The upper wall of a vacuum capacitor's vessel carries 70 A rms of RF current and holds out 1 bar; the air pushes down on it with about 480 N. At the bottom it stands on the flat rim of a copper ring, our datum, 88 mm across. A lip on that rim is 79.55 mm wide at its foot, narrows by 15° a side and is 3 mm high. At 75.3 mm the shoulder of a top plate, 69 mm across, rests on the part, with a 62.95 mm boss reaching down through it. A 67.2 mm electrode moves inside. Both joints are brazed, and the volume is 1,500 a year.

The wall can be thin: at 78 mm diameter and 1.21 mm, 1 bar gives a hoop stress of 0.1 × 39 / 1.21 = 3.2 MPa. The roof bends more beside the plate: 1.7 N/mm × 3.9 mm × 6 / 1² is about 40 MPa at worst, close to the yield of soft copper. Oxygen-free copper conducts the current and suits the vacuum. Spinning makes the shell from one sheet without a seam to leak. The depth needs two stages with an anneal between them, and the roof's corner is kept round.

Spinning can't hold register fits, so both ends have stock for turning. The last 7 mm of the wall flare by 15°, and the mouth is bored to 79.6 mm, so the can centres on the cone of the lip. The roof is bored to 63 mm for the boss. Its top is skimmed to 1 mm thickness out to 69.6 mm, which gives the plate a flat, shallow seat.

The part in build123d (millimetres):

```python
"""Can. Its mouth is bored to fit the seal ring's lip, and its roof is turned to a seat for the top plate."""

from math import radians, tan
from build123d import *

UP = (Align.CENTER, Align.CENTER, Align.MIN)
EDGE = 0.3  # edge break
CAN_Z = 56
PLATE_Z = 132.5
RING_D = 69
PILOT_GAP = 0.2
RIM_T = 1.2
LIP_D = 79.6
LIP_H = 3
SHELL_D, SHEET = 78, 1.21
SHELL_R = 1.9  # corner at the middle of the sheet, opened for spinning
FLARE_H, FLARE_ANGLE, FLARE_R = 7, 15, 20
FLARE_SLOPE = tan(radians(FLARE_ANGLE))
SEAT_BORE, SEAT_T, SPIN_HOLE, TRIM = 63, 1, 46, 0.5  # the skimmed seat, and the stock as spun
CAN_H = PLATE_Z - CAN_Z - RIM_T


def can_line():
    """The middle of the can's sheet as spun, from the centre hole to the flared mouth."""
    r, top = (SHELL_D - SHEET) / 2, CAN_H - SEAT_T + SHEET / 2
    with BuildLine() as line:
        FilletPolyline((SPIN_HOLE / 2, top), (r, top), (r, FLARE_H), (r + (FLARE_H + TRIM) * FLARE_SLOPE, -TRIM),
                       radius=[SHELL_R, FLARE_R])
    return line.wire()


with BuildPart() as p:
    with BuildSketch(Plane.XZ):
        trace(can_line(), SHEET)
    revolve()
    split(bisect_by=Plane.XY)
    with BuildSketch():
        Circle(LIP_D / 2)
    extrude(amount=LIP_H + PILOT_GAP, taper=FLARE_ANGLE, mode=Mode.SUBTRACT)
    Hole(SEAT_BORE / 2)
    with Locations((0, 0, CAN_H)):
        Cylinder(RING_D / 2 + EDGE, SHEET, align=UP, mode=Mode.SUBTRACT)

result = p.part
```
